Clean air leaves a lobby robot upward and must be turned outward below a raised cap. This piece is the inner wall of that outlet. Heights are from the floor it stands on.

- Air rises through openings between radii 90 and 139 mm.
- Cap underside: 63 mm up.
- Four pillars, 14 mm across, carry the cap. They stand at radius 70 mm, at 45 degrees to the front.
- Four M4 threads lie below the floor, also at radius 70 mm, at the front, rear and sides.
- Screw heads and a lead rise within 57 mm of the axis.
- It hides pillars and lead from view, and carries no load but the air's.
- Wiped with disinfectant.
- 200 a year, tool under 3,000 EUR.

The job calls for a smooth flared cup, open at the top, with almost no load. Vacuum forming suits that shape and the tool limit, so I form 3 mm ABS over a simple turned plug.

At the floor the cup's radius is 88 mm, just inside the air openings, so it covers none of them. Over 62 mm of height it widens to 124 mm at the rim. This slope of about 30 degrees leads the air outward, and lets the part leave its plug freely. An 8 mm radius joins wall and floor, where a sharp corner would thin the sheet.

The floor stays flat, as it takes the screws. A 116 mm hole in its middle clears the screw heads and the lead. Four 15 mm holes pass the pillars with 0.5 mm all round, and four 4.5 mm holes take the M4 screws.

The rim ends at 62 mm, which leaves a gap of 1 mm under the cap, to keep the cap's load off the cup. At the full 63 mm it would stand right against the cap with no gap, and a cup trimmed slightly long, or a hand on the cap, would put load on it.

The part in CadQuery (millimetres):

```python
"""Outlet neck. Turns the air outward under the cap.

Here z counts from the ground under the robot: the floor that the neck stands on is at z = 903, and the cap's underside at 966.
"""

import math
import cadquery as cq

WALL = 3
SEAM = 1
SHOULDER_Z = 895
CAP_Z = 966
NECK_R = (88, 124)
CORE_HOLE_D, CAP_POST_R, CAP_PILLAR_D = 116, 70, 14
DECK_T = 5
TOP_PLATE_Z = SHOULDER_Z
CLEAR = {3: 3.4, 4: 4.5, 5: 5.5, 6: 6.6, 8: 9}


def cup_profile(floor_z, top_z, floor_r, top_r, corner_r, depth=0, past=0):
    """A formed cup with a flat floor, or the face depth inside it, run on past its rim."""
    slope = math.atan2(top_r - floor_r, top_z - floor_z)
    r = lambda z: floor_r + (z - floor_z) * math.tan(slope) - depth / math.cos(slope)
    return (
        cq.Workplane("XZ")
        .polyline([
            (0, floor_z + depth),
            (r(floor_z + depth), floor_z + depth),
            (r(top_z + past), top_z + past),
            (0, top_z + past),
        ])
        .close()
        .revolve(360, (0, 0, 0), (0, 1, 0))
        .faces("<Z")
        .edges("%CIRCLE")
        .fillet(corner_r - depth)
    )


NECK = (TOP_PLATE_Z + DECK_T + WALL, CAP_Z - SEAM, *NECK_R, 8)  # the gap keeps the cap's load off the rim

part = cup_profile(*NECK).cut(cup_profile(*NECK, WALL, 1))

result = (
    part.faces(">Z")
    .workplane(origin=(0, 0, 0))
    .hole(CORE_HOLE_D)
    .polarArray(CAP_POST_R, 45, 360, 4)
    .hole(CAP_PILLAR_D + 1)
    .polarArray(CAP_POST_R, 0, 360, 4)
    .hole(CLEAR[4])
)
```
